- Closes the front of a battery well inside a closed, fanless instrument and spreads the heat of a processor.
- Datum: centre of the case's back; x right, y up, z forward.
- Well rim: about 169 x 71 mm outside, centred on (0, -1), at z = 22.
- Fixing points for 2.9 mm screws: (±89, -25), (±89, 23), (0, -39) and (0, 37).
- Processor: 19 x 19 mm, centred on (0, 0), 1.7 W, its face at z = 26. A soft thermal pad, 3 mm thick when free, fills what is left of the gap and should be squeezed by about 0.5 mm.
- Battery: 370 g, its face at z = 18.5, held by foam pads that press on this part.
- The battery's lead and plug pass through near (-76, 2).
- Module noses come up to y = -42.5 between x = 38 and 92 on both sides.
- 4,000 a year.

The part must conduct heat, hold the battery's pads and fit a 4 mm gap. Aluminium 5052 sheet does all three; a moulded plastic plate would conduct several hundred times worse.

At 1.5 mm thick it leaves 2.5 mm for the thermal pad, which is the squeeze asked for. The plate is 190 x 74 mm, so it covers the whole well rim and reaches the four end screws with over 4 mm of metal outside each hole. The other two screws lie 1 mm beyond its long edges. Two small ears, 14 mm wide, take them, and the rest of the edge stays back from the module noses.

A 12 x 22 mm slot with rounded corners passes the battery's plug. The holes are 3.4 mm, which gives the 2.9 mm screws some play over this length. The flat outline is cut by laser, with no tool to pay for, and tumbled so that no burr cuts the lead.

CAD program (FreeCAD, mm):

```python
"""Deck. x and y are the brief's; z = 0 is the face on the well rim, 22 mm in front of the case's back."""

import FreeCAD as App
import Part
from FreeCAD import Vector

CLEAR = 3.4
BATTERY_PLUG_AT = (-76, 2)
BATTERY_Y = -1
DECK, DECK_T = (190, 74), 1.5
DECK_ENDS = [(x, BATTERY_Y + y) for x in (-89, 89) for y in (-24, 24)]
DECK_EARS = [(0, BATTERY_Y + y) for y in (-38, 38)]
DECK_SCREWS = DECK_ENDS + DECK_EARS


def rounded_plate(points, width, height, radius):
    """Plates of the deck's thickness with rounded corners, centred on the points."""
    plates = []
    for x, y in points:
        plate = Part.makeBox(width, height, DECK_T, Vector(x - width / 2, y - height / 2, 0))
        corners = [e for e in plate.Edges if e.BoundBox.ZLength > DECK_T / 2]
        plates.append(plate.makeFillet(radius, corners))
    return plates


plates = rounded_plate([(0, BATTERY_Y)], *DECK, 5) + rounded_plate(DECK_EARS, 14, 9, 3)
holes = [Part.makeCylinder(CLEAR / 2, DECK_T, Vector(x, y, 0)) for x, y in DECK_SCREWS]

deck = plates[0].multiFuse(plates[1:]).removeSplitter()
deck = deck.cut(rounded_plate([BATTERY_PLUG_AT], 12, 22, 2) + holes)

result = deck
Part.show(result)
```
